- Sits between a winch shaft's shoulder and its crank arm, and backs the arm up if the arm's own hole wears.
- Datum: the shaft's shoulder, facing outward. The journal is 13.9 mm round with two flats 9 mm apart, so the shoulder is only the two segments outside the flats.
- The arm lies on this part's outer face. It is flat steel, 25 mm wide and 4.76 mm thick, with its length parallel to the flats. It is dropped on from outside.
- An M12 nut, 18 mm across flats and tightened to 20 N m, clamps the stack. A socket must reach it.
- Torque: 29 N m, either way.
- Inward of the shoulder, 12 mm are free.
- Wet, salty surroundings; 60,000 a year.

The clamp load sets the surface. 20 N m on an M12 thread gives about 8 kN, and the shoulder offers some 35 mm², so the pressure is near 240 MPa. Soft sheet would sink in and the nut would lose its grip. The part is stamped from 1.9 mm DC01, which bends easily, then case-hardened and zinc plated.

It is a channel 31 mm long. Its hole is 14.05 mm round and 9.15 mm across flats, 0.15 mm over the shaft. The lips lean in by 8 degrees, and their tips stand 25.6 mm apart. The 25 mm arm drops between them with 0.3 mm a side, and the lips catch its edges if its hole wears.

The lips end 0.4 mm above the arm, so they hardly stand in the socket's way.

The model, in CadQuery:

```python
"""Crank seat."""

from math import cos, radians, sin, tan
import cadquery as cq


def polar(radius, angle, centre=(0, 0)):
    return centre[0] + radius * cos(radians(angle)), centre[1] + radius * sin(radians(angle))


BUSH_BORE = 14
JOURNAL_D = BUSH_BORE - 0.1
CRANK_FLATS = 9
SEAT_T = 1.9
SEAT_L = 31
SEAT_W = 31.3
SEAT_H = 7.1
SEAT_R = 0.95
SEAT_LEAN = 8


def double_d(diameter, flats, height):
    return (
        cq.Workplane("XY")
        .circle(diameter / 2)
        .extrude(height)
        .intersect(cq.Workplane("XY").box(2 * diameter, flats, height, centered=(True, True, False)))
    )


def channel(width, height, thickness, radius, length, lean=0):
    """A channel along X that stands on z = 0, open upward; its sides may lean in."""
    tip = polar(height, 90 + lean, (width / 2, 0))
    side = [
        (width / 2, 0),
        tip,
        polar(thickness, 180 + lean, tip),
        (width / 2 - thickness * tan(radians(45 + lean / 2)), thickness),
    ]
    return (
        cq.Workplane("YZ")
        .polyline(side + [(-x, y) for x, y in side[::-1]])
        .close()
        .extrude(length / 2, both=True)
        .faces("+Z").edges("|X").fillet(radius)
        .faces("<Z").edges("|X").fillet(radius + thickness)
    )


def crank_hole(depth):
    return double_d(JOURNAL_D + 0.15, CRANK_FLATS + 0.15, depth)


seat = channel(SEAT_W, SEAT_H, SEAT_T, SEAT_R, SEAT_L, SEAT_LEAN).cut(crank_hole(SEAT_T))

result = seat
```
